Fifteen million a year are needed of this frame, which carries the paste of a battery plate and collects its current, 150 A at most. Its stack stands in a cell between guides 145.4 mm apart, on four rests 3 mm wide at 14 and 42 mm either side of its centre line. The plate may be 3 mm thick and 126 high. A connecting bar, 21 mm wide and centred 44 mm to one side, has its underside 133 mm above the piece's foot and takes the piece's end 4 mm deep. Paste is poured in from one face, sets flush and must not fall out when the boat slams. No lead may be used in the plant; these first units stay dry.

Zinc is free of lead and fills thin sections, so the grid is die cast, 2.8 mm thick, 145 wide and 125 high, with open windows. It serves only the units that stay dry: battery acid dissolves zinc and gives off hydrogen. A battery that is to be filled needs grids of lead alloy, which this plant may not use. So before dies are ordered for fifteen million a year, the lead engineer has to choose: dry units only, or lead grids made and built in at another plant.

Current runs up to a 14 mm lug, 44 mm off centre and 12 high. Its section is 14 × 2.8 = 39 mm², so 150 A gives 3.8 A/mm². The top bar is 5 mm high, as it gathers the current; the rest of the frame is 2.5.

Nine uprights stand at 14 mm pitch, so four of them come down over the rests. Eleven cross wires are only 0.7 mm deep and alternate between the two faces. Paste flows past each one through the remaining 2.1 mm and locks round it. The uprights' feet are equally shallow, so the lowest row is joined across as well.

With plumb flanks the casting would shrink tight onto the cores of its windows. The flanks of the frame, lug, uprights and wires therefore have 1° of draft, which takes at most 0.05 mm off each flank. A core can't pass its own wire, so it draws out of the opposite face, and the uprights' lean changes sides halfway between one wire and the next.

CAD program (CadQuery, mm):

```python
"""Positive grid. Frame, lug and uprights from bar to bar. Their feet and the cross wires, on alternate faces, are shallow, which keys the paste."""

import cadquery as cq

DRAFT = 1
POST_X = 44
PLATE_W, PLATE_H, POS_T = 145, 125, 2.8
FRAME, TOP_FRAME, WIRE, CROSS_WIRE, CROSS_DEEP, COLUMNS, ROWS = 2.5, 5, 1.5, 1.2, 0.7, 10, 12
ROW = (PLATE_H - FRAME - TOP_FRAME) / ROWS
LUG_W = 14
LUG_H = 12


def bars(places, width, height, deep=POS_T):
    """Bars round the places (x, z), from the face at +y inward. They narrow toward -y, where their cores draw out."""
    return cq.Workplane("XZ", origin=(0, POS_T / 2, 0)).pushPoints(places).rect(width, height).extrude(deep, taper=DRAFT)


wide, high = PLATE_W - 2 * FRAME, ROWS * ROW
side = (PLATE_W - FRAME) / 2
upright_xs = [(k - COLUMNS / 2) * wide / COLUMNS for k in range(1, COLUMNS)]

# The bars run a little into each other, as draft would part them at their ends.
frame = (
    bars([(0, FRAME / 2)], PLATE_W, FRAME)
    .union(bars([(-side, PLATE_H / 2), (side, PLATE_H / 2)], FRAME, PLATE_H - FRAME))
    .union(bars([(0, PLATE_H - TOP_FRAME / 2)], PLATE_W, TOP_FRAME))
)
lug = bars([(POST_X, PLATE_H + (LUG_H - FRAME) / 2)], LUG_W, LUG_H + FRAME)
uprights = bars([(x, FRAME + (high + ROW) / 2) for x in upright_xs], WIRE, high - ROW + CROSS_WIRE)
wires = bars([(0, FRAME + k * ROW) for k in range(1, ROWS)], wide + FRAME, CROSS_WIRE, CROSS_DEEP)
feet = bars([(x, FRAME + ROW / 2) for x in upright_xs], FRAME, ROW + CROSS_WIRE / 2, CROSS_DEEP)
grid = frame.union(lug).union(uprights).union(wires).union(feet)

# Every second wire stays on the face at +y, with the flanks round it; all the rest is turned over to -y.
rows = cq.Workplane("XY").pushPoints([(0, 0, FRAME + k * ROW) for k in range(2, ROWS, 2)]).box(wide + FRAME, 2 * POS_T, ROW)

result = grid.mirror("XZ").cut(rows).union(grid.intersect(rows))
```
